We need a rear cover for a small pump motor, 4,000 a year. It carries the back bearing and keeps fingers and dirt away from the shaft.

Count forward from the rear end of the motor's shell, which is 87 mm outside and 80.0 inside. A wave spring takes up the first 1.5 mm and pushes with 45 N on the outer ring of the bearing, 30 x 9, which must be able to slide. The shaft also ends at 1.5 mm. Insulation round the winding begins at 8.5 mm, the winding, 45.6 mm inside, at 10 and the spinning rotor at 14.

Four M4 bolts on a 69 mm circle run forward through the motor and clamp it. Their heads with washers, 7 mm wide and 5.2 high, must not stand out. The rotor weighs about 0.6 kg and clears the stator by 0.2 mm.

A round cover with a hub and four bosses on its inside suits die casting in A380. Bearing seat and spigot are cut in the same clamping, because any error between them comes out of the 0.2 mm rotor gap. The spigot measures 79.96 mm, for 0.02 mm of play a side in the shell.

The 30 mm seat is a blind pocket, 11 mm deep, which holds the spring and the whole bearing. Its floor, 3 mm thick, backs the spring and closes the motor. The hub round it is about 37 mm across at its end. It reaches 1 mm into the open winding and stays 3 mm short of the rotor.

Spigot and bosses end at 7.4 mm, clear of the insulation. Each bolt head sits in a pocket 6 mm deep, so it lies 0.8 mm below the outer face, with 4.4 mm of metal under it.

The part in FreeCAD (millimetres):

```python
"""Rear shield.

z = 0 is the rear end of the motor's shell and z points backward, out of the motor: what lies 11 mm forward is at z = -11.
"""

import math

import FreeCAD as App
import Part
from FreeCAD import Vector

STOCK = 0.4  # on the machined faces of die castings

TIE_HOLE = 4.5
SHELL_D = 87
SHIELD_T = 3
STATOR_D = 80
BEARING_D = 30
HUB_D = 37
THROUGH_BOLTS, THROUGH_SINK, THROUGH_SEAT = 69, 7.6, -3
SHIELD_HUB = 11
SPIGOT_H = 3.5


def peg(d, height, taper):
    """A drafted post or core pin, standing on z = 0; it hangs if the height is negative."""
    tip = d / 2 - abs(height) * math.tan(math.radians(taper))
    if height < 0:
        return Part.makeCone(tip, d / 2, -height, Vector(0, 0, height))
    return Part.makeCone(d / 2, tip, height)


def ring(outer, inner, height):
    return Part.makeCylinder(outer / 2, height).cut(Part.makeCylinder(inner / 2, height))


def turn(shape, angle):
    return shape.rotated(Vector(0, 0, 0), Vector(0, 0, 1), angle)


def at_bolts(shape, z):
    """A copy of the shape at each through bolt, with its x axis pointing outwards."""
    placed = shape.translated(Vector(THROUGH_BOLTS / 2, 0, z))
    return [turn(placed, angle) for angle in (45, 135, 225, 315)]


def level(shape, z):
    """The edges that lie at one height."""
    return [e for e in shape.Edges if abs(e.CenterOfMass.z - z) < 0.01]


def shield_casting():
    base = Vector(0, 0, -STOCK)
    flange = peg(SHELL_D, SHIELD_T + STOCK, 3).translated(base)
    flange = flange.makeFillet(1.5, level(flange, SHIELD_T))

    spigot = peg(STATOR_D + 3 * STOCK, -2 * SPIGOT_H, 2)
    spigot = spigot.cut(peg(STATOR_D - 6, 2 * SPIGOT_H, 4).translated(Vector(0, 0, -2 * SPIGOT_H)))
    # the seam of the bore goes inside a bolt post
    spigot = turn(spigot.translated(base), 45)

    hub = peg(HUB_D + 1, STOCK - SHIELD_HUB, 3).translated(base)
    posts = at_bolts(peg(11, -2 * SPIGOT_H, 3), -STOCK)
    casting = flange.multiFuse([spigot, hub] + posts).removeSplitter()

    inner = [e for e in level(casting, -STOCK) if e.Vertexes[0].Point.Length < STATOR_D / 2]
    casting = casting.makeFillet(1, inner)

    pocket = peg(BEARING_D - 2 * STOCK, SHIELD_HUB - STOCK, 2).translated(Vector(0, 0, -SHIELD_HUB))
    casting = casting.cut(pocket)
    for sink in at_bolts(peg(THROUGH_SINK + 0.6, THROUGH_SEAT - SHIELD_T, 4), SHIELD_T):
        casting = casting.cut(sink)
    return casting


shield = shield_casting()
shield = shield.cut(ring(SHELL_D + 2, STATOR_D - 0.04, SHIELD_HUB).translated(Vector(0, 0, -SHIELD_HUB)))
shield = shield.cut(Part.makeCylinder(BEARING_D / 2, SHIELD_HUB, Vector(0, 0, -SHIELD_HUB)))
for hole in at_bolts(Part.makeCylinder(TIE_HOLE / 2, SHIELD_HUB + SHIELD_T), -SHIELD_HUB):
    shield = shield.cut(hole)

result = shield
Part.show(result)
```
